The carrying handle of a surveying instrument comes off when fingers press buttons in its feet. Design that button. Distances are from the handle's middle plane, outward along the button's axis.

- A steel wall on the instrument, from 10 to 12 mm, has a round eye of 8.2 mm with a 4.8 mm slot running up out of it. At rest the button must lock in the eye. Pressed by 4.5 mm, it must pass up the slot.
- The wall's outer face stops the press.
- The handle's shell has an 11.9 mm hole from 18 to 28.4 mm, which narrows to 11.7 mm at its outer end; its inner face keeps the button in.
- A coil spring, 5 mm inside and 6 mm outside, pushes outward from 8 mm with 2.5 N.
- At rest nothing may reach inside 5 mm.
- Lifting load: 59 N across the button.
- A knock flush with the shell must not release it.
- Outdoors. 8,000 a year.

One turned piece can be lock, key and stop in a row. From the inside out it has a 4.6 mm pilot for the spring, an 8 mm land, a 4 mm neck, a 13.4 mm collar and an 11.5 mm barrel for the finger.

At rest the land spans 8 to 13.4 mm and fills the eye. Pressed by 4.5 mm, the neck lies across the wall and slips through the slot, just as the collar's inner face meets the wall. The collar's outer face rests on the shell.

The barrel stands out by only 2.2 mm. A knock that drives it flush leaves 1.2 mm of land in the wall, 0.8 mm of it at full diameter. This sets the land's length: one that ends at 12.6 mm leaves only 0.4 mm there, all chamfer at 45°, and under a lifting load the eye's edge pushes that inward far harder than the spring's 2.5 N pushes back. Fully pressed, the land still clears the wall by 1.1 mm. A knock during a hard lift is still to be tested. The price is that the fingertip must follow the button into its hole.

The neck is weakest: 59 N x 5.5 mm / 6.3 mm³ = 52 MPa, well within 6061-T6. Bar-turned aluminium, anodised black, stands the weather and the rubbing.

The part in FreeCAD (millimetres):

```python
"""Latch button."""

import math
import FreeCAD as App
import Part
from FreeCAD import Vector

BUTTON_D = 11.5
BUTTON_STROKE = 4.5
BUTTON_COLLAR = 18
BRACKET_Y = 12
LAND_D = 8
BUTTON = [(0, 5), (2.3, 5, 0.4), (2.3, 8), (LAND_D / 2, 8, 0.3), (LAND_D / 2, 13.4, 0.4), (2, 13.4), (2, BRACKET_Y + BUTTON_STROKE), (6.7, BRACKET_Y + BUTTON_STROKE, 0.2), (6.7, BUTTON_COLLAR, 0.2), (BUTTON_D / 2, BUTTON_COLLAR), (BUTTON_D / 2, 30.2, 0.8), (0, 30.6)]


def chamfered(section):
    """The corners of a turned section (r, z) or (r, z, chamfer), with the chamfers laid out."""
    points = []
    for before, here, after in zip(section[-1:] + section[:-1], section, section[1:] + section[:1]):
        for other in (before, after) if len(here) > 2 else (None,):
            share = here[2] / math.dist(here[:2], other[:2]) if other else 0
            points.append(tuple(here[k] + ((other[k] - here[k]) * share if other else 0) for k in (0, 1)))
    return points


def turned(section):
    """A section revolved about Z."""
    points = [Vector(r, 0, z) for r, z in chamfered(section)]
    face = Part.Face(Part.makePolygon(points + points[:1]))
    return face.revolve(Vector(0, 0, 0), Vector(0, 0, 1), 360)


button = turned(BUTTON)

result = button
Part.show(result)
```
